Under each side of a robot's moulded tub, the side wall presses down on the outer edge of a 3 mm plastic floor. This part supports that edge from below and passes the load to three M6 screws, which go up into the metal frame. Allow 260 N, jolts included.

Datum: the front locating pin under the floor. A second pin is 87 mm behind it; both are 4 mm across and 1.8 long. The screws are 13, 41 and 113 behind the datum, and 7, 7 and 3 from the pins' line toward the robot's middle. The other side is its mirror image.

The flat of the floor ends 12.5 ahead of the datum, 122.4 behind it and 16.5 outward. The floor is 62.5 above the ground, and 50 must stay clear, screw heads included. Floors may be damp. 1,000 a year.

The job is a stiff, thin strip: S355 sheet, 2 mm, laser-cut and zinc plated against damp. At 130 x 32 it covers nearly the whole length of the flat floor and reaches to 0.5 mm from its outer edge, where the wall's load arrives.

That load acts 23 mm outside the two front screws: 260 x 23 = 6 N m. Spread along the strip, less two screw holes, the section is 117 x 2² / 6 = 78 mm³, and the stress 77 MPa. The thin sheet and low screw heads leave about 57 mm above the ground.

Two 4.5 holes drop over the pins, so the strip stays in place while the tub lies upside down and the screws go in. The part is flat and has no countersinks, so one piece turned over serves the other side.

The model, in FreeCAD:

```python
"""Sole plate, as it lies under the robot's right side.

The origin is at the strip's rear end, on the pins' line and the underside: x runs to the rear, y outward and z up.
The datum, the front pin, is at x = -122, y = 0.
"""

import FreeCAD as App
import Part
from FreeCAD import Vector

AXLE_X = -95
TRACK = 296
M6_CLEAR = 6.6
PILOT_HOLE_D = 4.5
SOLE_PILOTS_X = (-122, -35)
AXLE_FLAT_TO = -42
PLATE_CORNER_R = 6
FOOT_SCREW_Y = 88
SOLE_X, SOLE_Y, SOLE_T = (-130, 0), (75, 107), 2  # a strip under each side of the tub, which carries the side wall
LEG_X = (-18, 0)
SADDLE_W = 44
SADDLE_PITCH_X = 28
SADDLE_Y = TRACK / 2 + AXLE_FLAT_TO - SADDLE_W / 2  # from the robot's middle to the two front screws


def grid(x, y, pitch_x, pitch_y):
    return sorted({(x + i * pitch_x / 2, y + j * pitch_y / 2) for i in (-1, 1) for j in (-1, 1)})


def both_sides(x, y):
    return grid(x, 0, 0, 2 * y)


SADDLE_SCREWS = [at for s in (-1, 1) for at in grid(AXLE_X, s * SADDLE_Y, SADDLE_PITCH_X, 0)]
FOOT_SCREWS = grid(sum(LEG_X) / 2, 0, 0, 2 * FOOT_SCREW_Y)
FLOOR_SCREWS = SADDLE_SCREWS + FOOT_SCREWS
SOLE_PILOTS = [at for x in SOLE_PILOTS_X for at in both_sides(x, sum(SOLE_Y) / 2)]
SOLE_HOLES = [(x, y - sum(SOLE_Y) / 2, d) for places, d in ((FLOOR_SCREWS, M6_CLEAR), (SOLE_PILOTS, PILOT_HOLE_D)) for x, y in places if y > 0]

length, width = SOLE_X[1] - SOLE_X[0], SOLE_Y[1] - SOLE_Y[0]
plate = Part.makeBox(length, width, SOLE_T, Vector(SOLE_X[0], -width / 2, 0))
plate = plate.makeFillet(PLATE_CORNER_R, [e for e in plate.Edges if e.BoundBox.ZLength > SOLE_T / 2])
for x, y, d in SOLE_HOLES:
    plate = plate.cut(Part.makeCylinder(d / 2, SOLE_T + 2, Vector(x, y, -1)))

result = plate
Part.show(result)
```
